Testers plug instruments into a terminal block through this contact, which stands on a copper bar inside a narrow well.

1. Datum: the bar's top face, z 0, on the axis of its hole.
2. The bar is 2 mm thick and tapped M3 × 0.5 right through. Below it the space is free to z −8.
3. A sprung 4 mm test plug enters from above, at least 10 mm deep.
4. The well is 6.3 mm wide at its foot and opens at z 18.7. Live metal stays at least 4 mm below that.
5. It is fitted from above with a flat blade, tightened to 0.5 Nm, and must seat firmly enough to conduct.
6. Cabinet air, −40 to 100 °C.
7. Yearly need: 1,000,000.

A round contact with a deep bore and a stud is a turning job. Free-cutting brass C360 allows the whole piece to be made in one chucking, with one saw pass for the driver's slot; nickel plating protects the contact faces.

The body is 5.9 mm across, which leaves walls of 0.95 mm round the 4 mm bore. It is 14.1 mm tall, 4.6 mm below the well's mouth, and the bore is 11.5 mm deep.

Copper makes a weak thread, so I keep the relief under the shoulder to 0.4 mm, so 1.6 mm of thread engages. At 0.5 Nm the stud pulls with about 830 N, some 74 MPa of shear in the copper, roughly half of what it bears. That force also presses the shoulder onto the bar as the contact. A 1.8 mm dog at the tip finds the hole at the bottom of the well.

CAD program (build123d, mm):

```python
"""Test socket. Its shoulder is on z = 0."""

from math import radians, tan
from build123d import *

SOCKET_D = 5.9
SOCKET_H = 14.1
SOCKET_SLOT = (1, 1.4)
SEAT_CHAMFER, MOUTH_CHAMFER = 0.3, 0.4
BORE_D, BORE_DEPTH = 4, 11.5  # for a 4 mm test plug
M3 = 3
STUD_L, STUD_CHAMFER, DOG_D, DOG_L = 3.7, 0.3, 1.8, 1.1
RELIEF_D, RELIEF_L = 2.35, 0.4  # short, so that the stud holds over 1.6 of the bar; tightened to 0.5 Nm

r, bore, tip, floor = SOCKET_D / 2, BORE_D / 2, -STUD_L - DOG_L, SOCKET_H - BORE_DEPTH
with BuildPart() as socket:
    with BuildSketch(Plane.XZ):
        Polygon((0, tip), (DOG_D / 2, tip), (DOG_D / 2, -STUD_L), (M3 / 2 - STUD_CHAMFER, -STUD_L), (M3 / 2, STUD_CHAMFER - STUD_L),
                (M3 / 2, -RELIEF_L), (RELIEF_D / 2, -RELIEF_L), (RELIEF_D / 2, 0), (r - SEAT_CHAMFER, 0), (r, SEAT_CHAMFER),
                (r, SOCKET_H), (bore + MOUTH_CHAMFER, SOCKET_H), (bore, SOCKET_H - MOUTH_CHAMFER),
                (bore, floor), (0, floor - bore / tan(radians(59))), align=None)
    revolve()
    with Locations((0, 0, SOCKET_H)):
        Box(SOCKET_SLOT[0], 2 * SOCKET_D, 2 * SOCKET_SLOT[1], mode=Mode.SUBTRACT)

result = socket.part
```
